This cover shuts the rear of a servo motor and carries its feedback parts, so that they come off with it. At the joint (z = 0, rearward positive) the motor has a 64 mm bore 5 mm deep with an O-ring at its mouth, four M4 threads 8.5 mm deep at radius 37.5 mm, ±37.5 and ±142.5°, and a 3 mm dowel standing 2.5 mm out at 250° on that radius; inside sit an encoder plate 59.9 mm across against z = 3, with M3 screws at radius 25 mm, 30, 150 and 270°, a 36 mm encoder reaching z = 17, and a 56 mm board with its back at z = 25, M3 screws at radius 23.5 mm, 90, 210 and 330°, and 10 mm round notches in its edge, centred at radius 25.5 mm in line with the plate's screws. A signal socket, 16 × 14 × 13 mm, opens rearward at 90° with six leads to the board, under a power connector that swings past 59 mm from the axis; splashes, 110 °C, 30,000 a year.

This is a thin shell with many details, so it is die-cast in A380 with 2° of draft on its round body and walls mostly 3 to 5.5 mm thick. The spigot, 63.97 mm, and the plate's seat and bore are turned in one chucking, which puts the encoder on the motor's axis.

Three long bosses from the floor carry the encoder plate, and three short ones the board behind it. Both are screwed in from the open front.

The socket sits outside the round body, in a hood that ends 52 mm from the axis, 7 mm below the power connector. Its leads reach the inside through a 10 mm duct, drilled at 20° from within. The duct lies behind the joint face, so it doesn't cut the sealing ring's path.

The flange is 86 mm across, with screw seats 2.5 mm above the joint, which give an M4 × 10 screw 7.5 mm of thread. Flutes in the body let the screw heads and their key pass. A 3.3 mm hole takes the dowel.

The model, in build123d:

```python
"""Encoder cap. Its joint face, z = 0 in the brief, lies at z = 140 here; +Z points rearward in both."""

from math import cos, radians, sin, tan
from build123d import *

DRAFT = 1
CAP_STOCK = 0.5
CAST_R = 2
LEAD = 0.5  # lead-in chamfers
PLAY = 0.03
CLEAR = {3: 3.4, 4: 4.5, 5: 5.5, 6: 6.6}
PITCH = {3: 0.5, 4: 0.7, 5: 0.8, 6: 1}
CORNER_D = 120
DOWEL_ANGLE = 250
DOWEL_SLIP_D = 3.3
DOWEL_SLIP_DEPTH = 3
CAP_Z = 140
CAP_FLANGE_Z, END_Z = 145, 173
CAP_FLANGE_D, CAP_D, CAP_DRAFT = 86, 70, 2
CAP_SCREW_R, CAP_SCREW_ANGLE, CAP_SEAT_Z = 37.5, 37.5, 142.5
FLUTE_R, FLUTE_W, SCREW_FLUTE_W = 33.3, 6, 8
HOOD_W, HOOD_Y, HOOD_Z, HOOD_R = 22, 52, 164.5, 3
CAP_SPIGOT_D, CAP_SPIGOT_H, CAP_BORE, CAP_WALL = 64, 4, 60, 3
JACK_W = 16
JACK_H = 14
JACK_L = 13
JACK_Y = 42.5
POCKET_W, POCKET_H, POCKET_L = 12, 12, 4  # room for the leads under the socket
DUCT_D, DUCT_Z, DUCT_ANGLE, DUCT_L = 10, 149, 20, 12.5  # drilled from inside the cap up into the hood, behind the sealing face
CARRIER_Z = 143
CARRIER_R = 25
CARRIER_ANGLE = 30
BOARD_Z = 165
BOARD_R = 23.5
BOARD_ANGLE = 90
BOSS_D, CARRIER_THREAD, BOARD_THREAD = 7, 7, 5.2


def polar(r, angle):
    return r * cos(radians(angle)), r * sin(radians(angle))


def circle_of(r, count, start=0):
    return [polar(r, start + k * 360 / count) for k in range(count)]


def slope(angle, length):
    return length * tan(radians(angle))


def level(z):
    return Plane.XY.offset(z)


def rounded(corners):
    """A face from (x, y, corner radius) points."""
    with BuildSketch() as face:
        Polygon(*[(x, y) for x, y, _ in corners], align=None)
        for radius in {r for _, _, r in corners if r}:
            fillet([face.vertices().sort_by_distance((x, y, 0))[0] for x, y, r in corners if r == radius], radius)
    return face.sketch


def half_section(points):
    """A face of (radius, z) points, to revolve about the axis; a third value rounds that corner."""
    with BuildSketch(Plane.XZ) as face:
        add(rounded([(*point, 0)[:3] for point in points]))
    return face.sketch


def tapped_hole(d, thread):
    """A blind thread from z = 0 toward +Z, with its tap drill's run-out and point."""
    core, floor = (d - PITCH[d]) / 2, thread + 2 * PITCH[d]
    with BuildPart() as hole:
        revolve(half_section([(0, 0), (d / 2, 0), (d / 2, thread), (core, thread), (core, floor), (0, floor + slope(20, core))]))
    return hole.part


CAP_DOWEL = polar(CAP_SCREW_R, DOWEL_ANGLE)
CAP_SCREW_ANGLES = [CAP_SCREW_ANGLE, 180 - CAP_SCREW_ANGLE, 180 + CAP_SCREW_ANGLE, -CAP_SCREW_ANGLE]
CAP_SCREWS = [polar(CAP_SCREW_R, angle) for angle in CAP_SCREW_ANGLES]
CARRIER_SCREWS = circle_of(CARRIER_R, 3, CARRIER_ANGLE)
BOARD_SCREWS = circle_of(BOARD_R, 3, BOARD_ANGLE)
CAP_TIP_Z = CAP_Z - CAP_SPIGOT_H
CARRIER_SEAT = [(CAP_BORE / 2 + LEAD, CAP_TIP_Z), (CAP_BORE / 2, CAP_TIP_Z + LEAD), (CAP_BORE / 2, CARRIER_Z), (CARRIER_R - BOSS_D, CARRIER_Z)]


def spigot(d, face_z, height):
    """A spigot that stands on a face: toward +Z if its height is positive."""
    r, tip = d / 2, face_z + height
    return [(r - LEAD, tip), (r, tip - LEAD * height / abs(height)), (r, face_z), (CORNER_D / 2, face_z)]


CAP_SPIGOT = spigot(CAP_SPIGOT_D - PLAY, CAP_Z, -CAP_SPIGOT_H)


def outside_cut(path, inner_r, beyond_z):
    """What turning takes off an end: the face from inner_r outward, then the path."""
    return half_section([(inner_r, beyond_z), (inner_r, path[0][1]), *path, (path[-1][0], beyond_z)])


def inside_cut(path, outer_r, beyond_z):
    """What boring takes out: the face from outer_r inward, then the path."""
    return half_section([(0, beyond_z), (outer_r, beyond_z), (outer_r, path[0][1]), *path, (0, path[-1][1])])


def jack_pocket(play=0):
    """The drafted seat of the signal socket in the hood."""
    with BuildPart() as pocket:
        with BuildSketch(level(HOOD_Z)):
            with Locations((0, JACK_Y)):
                RectangleRounded(JACK_W - play, JACK_H - play, 1.2)
        extrude(amount=-JACK_L, taper=2.5)
    return pocket.part


def lead_pocket():
    """Room under the signal socket for its leads; it opens into the duct"""
    with BuildPart() as pocket:
        with BuildSketch(level(HOOD_Z - JACK_L)):
            with Locations((0, JACK_Y)):
                RectangleRounded(POCKET_W, POCKET_H, 1.2)
        extrude(amount=-POCKET_L, taper=CAP_DRAFT)
    return pocket.part


def encoder_cap_casting():
    face, tip, floor = CAP_Z - CAP_STOCK, CAP_TIP_Z - CAP_STOCK, END_Z - CAP_WALL
    length = END_Z - CAP_FLANGE_Z
    with BuildPart() as casting:
        with BuildSketch(level(CAP_FLANGE_Z)):
            Circle(CAP_D / 2)
        extrude(amount=length, taper=CAP_DRAFT)
        fillet(casting.edges().group_by(Axis.Z)[-1], 1)
        # Flutes: the wide ones pass the screws' heads and their key
        with BuildSketch(level(END_Z + 1)):
            for angles, width in ((CAP_SCREW_ANGLES, SCREW_FLUTE_W), ((0, 180, 270), FLUTE_W)):
                with Locations([Pos(*polar(FLUTE_R + 4, angle)) * Rot(0, 0, angle) for angle in angles]):
                    RectangleRounded(8 + 2 * slope(CAP_DRAFT, length), width + 2 * slope(CAP_DRAFT, length), 2.5)
        extrude(amount=-length - 2, taper=CAP_DRAFT, mode=Mode.SUBTRACT)
        # Flange and spigot, with a sunk seat for each screw
        revolve(half_section([
            (0, tip), (CAP_SPIGOT_D / 2 + CAP_STOCK, tip), (CAP_SPIGOT_D / 2 + CAP_STOCK + 0.1, face), (CAP_FLANGE_D / 2 - 0.2, face),
            (CAP_FLANGE_D / 2, CAP_FLANGE_Z), (0, CAP_FLANGE_Z)]))
        with BuildSketch(level(CAP_FLANGE_Z)):
            with Locations([Pos(*polar(CAP_SCREW_R + 4, angle)) * Rot(0, 0, angle) for angle in CAP_SCREW_ANGLES]):
                SlotCenterToCenter(8, SCREW_FLUTE_W - 0.2)
        extrude(amount=CAP_SEAT_Z - CAP_FLANGE_Z, taper=3, mode=Mode.SUBTRACT)
        # Hood of the signal socket
        with BuildSketch(level(CAP_FLANGE_Z)):
            with Locations((0, HOOD_Y)):
                RectangleRounded(HOOD_W, HOOD_Y - CAP_BORE / 2 + 4, HOOD_R, align=(Align.CENTER, Align.MAX))
        extrude(amount=HOOD_Z - CAP_FLANGE_Z, taper=DRAFT)
        add(jack_pocket(), mode=Mode.SUBTRACT)
        # Inside: room, pocket for the socket's leads, bosses for the encoder plate and the board
        revolve(half_section([
            (0, tip - 1), (CAP_BORE / 2 - 0.3, tip - 1), (CAP_BORE / 2 - 1, floor, CAST_R), (0, floor)]), mode=Mode.SUBTRACT)
        add(lead_pocket(), mode=Mode.SUBTRACT)
        with BuildSketch(level(floor + 1)):
            with PolarLocations(CARRIER_R + 1.5, 3, CARRIER_ANGLE):
                RectangleRounded(BOSS_D + 3, BOSS_D + 1, 3)
        extrude(amount=CARRIER_Z - CAP_STOCK - floor - 1, taper=DRAFT)
        fillet(casting.edges(Select.NEW), 1)
        with Locations([(x, y, BOARD_Z) for x, y in BOARD_SCREWS]):
            Cone(BOSS_D / 2, BOSS_D / 2 + 0.3, floor + 1 - BOARD_Z, align=(Align.CENTER, Align.CENTER, Align.MIN))
        fillet(casting.edges(Select.NEW).filter_by(lambda edge: edge.center().Z < floor + 0.1), 0.6)
    return casting.part


DUCT = Plane((0, CAP_BORE / 2, DUCT_Z), z_dir=(0, *polar(1, DUCT_ANGLE)))

with BuildPart() as cap:
    add(encoder_cap_casting())
    revolve(outside_cut(CAP_SPIGOT, 0, CAP_Z - 5), mode=Mode.SUBTRACT)
    revolve(inside_cut(CARRIER_SEAT, CAP_BORE / 2 + 1, CAP_Z - 5), mode=Mode.SUBTRACT)
    with Locations(DUCT):
        Cylinder(DUCT_D / 2, 2 * DUCT_L, mode=Mode.SUBTRACT)
    with Locations([(x, y, CAP_Z) for x, y in CAP_SCREWS]):
        Hole(CLEAR[4] / 2, CAP_FLANGE_Z - CAP_Z)
    with Locations((*CAP_DOWEL, CAP_Z)):
        Hole(DOWEL_SLIP_D / 2, DOWEL_SLIP_DEPTH)
    with Locations([(x, y, CARRIER_Z) for x, y in CARRIER_SCREWS]):
        add(tapped_hole(3, CARRIER_THREAD), mode=Mode.SUBTRACT)
    with Locations([(x, y, BOARD_Z) for x, y in BOARD_SCREWS]):
        add(tapped_hole(3, BOARD_THREAD), mode=Mode.SUBTRACT)

result = cap.part
```
